- Six of these carry a keyboard on the desk and stop it from creeping as the user types: 300,000 a year.
- Each sits in a recess in the ABS underside, 21 × 11 mm with R2.5 corners, 0.5 mm deep.
- Screw heads nearby stand up to 0.2 mm below the underside and must not scratch the desk.
- A leaning hand puts up to 45 N on one of them.
- Every millimetre under the case also raises the typing height.
- Desks may be varnished, laminated or slightly uneven.

Grip and a little give call for rubber. Bought as adhesive sheet and die cut, it needs no mould.

The pad is 2 mm thick. With 0.5 mm in the recess it stands 1.5 mm proud, which keeps the screw heads 1.3 mm off the desk and allows for some unevenness. A thicker pad would only raise the keys.

At 20 × 10 mm it leaves 0.5 mm all round in the recess, so it can be stuck on quickly by hand, and the recess's edge takes the sideways push if the adhesive creeps. Under 45 N the pressure is 45 / 197 mm² = 0.23 MPa, so the rubber is hardly squeezed. The R2 corners are easy to cut and don't peel as readily as square ones.

The model, in FreeCAD:

```python
"""Grip pad."""

import FreeCAD as App
import Part
from FreeCAD import Vector

PAD_W, PAD_D, PAD_T, PAD_R = 20, 10, 2, 2

pad = Part.makeBox(PAD_W, PAD_D, PAD_T, Vector(-PAD_W / 2, -PAD_D / 2, 0))
upright = [
    e for e in pad.Edges
    if abs(e.Vertexes[0].Z - e.Vertexes[1].Z) > PAD_T / 2
]
result = pad.makeFillet(PAD_R, upright)

Part.show(result)
```
